- Seals the cover over a belt drive on the side of a robot's wrist against welding dust and splashed grease.
- Datum: the centre of the cover's large end. The small end's centre is at x −225 mm.
- Cover rim: outer radii 120 and 52 mm, inner radii 102 and 46 mm, joined by straight tangents.
- Ten M6 screws, at x −175, −110, −39, 50 and 106 mm, with y ±61, ±82, ±106, ±101 and ±39 mm.
- The four screws at x −175 and −110 stand in round bosses of 24 mm inside the rim.
- In the wrist's face, the large end surrounds a reducer's round pocket, 105.5 mm in radius. The heads of the reducer's screws reach out to 103.5 mm and are level with the face.
- Both joint faces are milled aluminium. The cover is removed for belt service and must seal again.
- 10 to 45 °C outside; the drive makes it warmer.
- 300 a year.

Milled faces need only a thin, soft layer, so this is 1 mm NBR sheet, which withstands grease and springs back after the cover has been off. Tightened to 0.85 mm it is squeezed by 15 %.

The outside follows the cover's rim. Inside, the opening is 104 mm in radius at the large end, 2 mm wider than the cover's, so the rubber is laid 0.5 mm clear of the reducer's screw heads. It overhangs the wrist's pocket by 1.5 mm there. That lip isn't squeezed; the 14.5 mm of land outside it does the sealing. At the small end it follows the rim at 46 mm and leaves a land of 6 mm.

Round the four inner bosses the gasket keeps lands of 20 mm, again 2 mm inside the metal edge. The screw holes are 6.6 mm. At the large end they still have nearly 4 mm of rubber outside them, enough not to tear when the gasket is handled.

One cut makes the whole part.

The model, in CadQuery:

```python
"""A5 gasket."""

import math
import cadquery as cq

CLEAR = {3: 3.4, 4: 4.5, 5: 5.5, 6: 6.6, 8: 9, 10: 11, 12: 13.5, 16: 17.5, 20: 22, 24: 25}
A5_CROSS = -225
GASKET_T = 1
SMALL, LARGE = 52, 120
ROOM = (46, 102)
SCREWS = [(-175, 61), (-110, 82), (-39, 106), (50, 101), (106, 39)]
BOSSES = 4


def polar(radius, angle, x=0):
    return (x + radius * math.cos(math.radians(angle)), radius * math.sin(math.radians(angle)))


def pear(x, small, large):
    """The outline round a circle of radius large at the origin and one of radius small at x, left of it."""
    angle = 90 + math.degrees(math.asin((large - small) / -x))
    return (
        cq.Workplane("XY")
        .moveTo(*polar(large, -angle))
        .threePointArc((large, 0), polar(large, angle))
        .lineTo(*polar(small, angle, x))
        .threePointArc((x - small, 0), polar(small, -angle, x))
        .close()
    )


cap_screws = [(x, s * y) for x, y in SCREWS for s in (-1, 1)]

bosses = cq.Workplane("XY").pushPoints(cap_screws[:BOSSES]).circle(20 / 2).extrude(GASKET_T)
opening = pear(A5_CROSS, ROOM[0], ROOM[1] + 2).extrude(GASKET_T).cut(bosses)
holes = cq.Workplane("XY").pushPoints(cap_screws).circle(CLEAR[6] / 2).extrude(GASKET_T)

result = pear(A5_CROSS, SMALL, LARGE).extrude(GASKET_T).cut(opening).cut(holes)
```
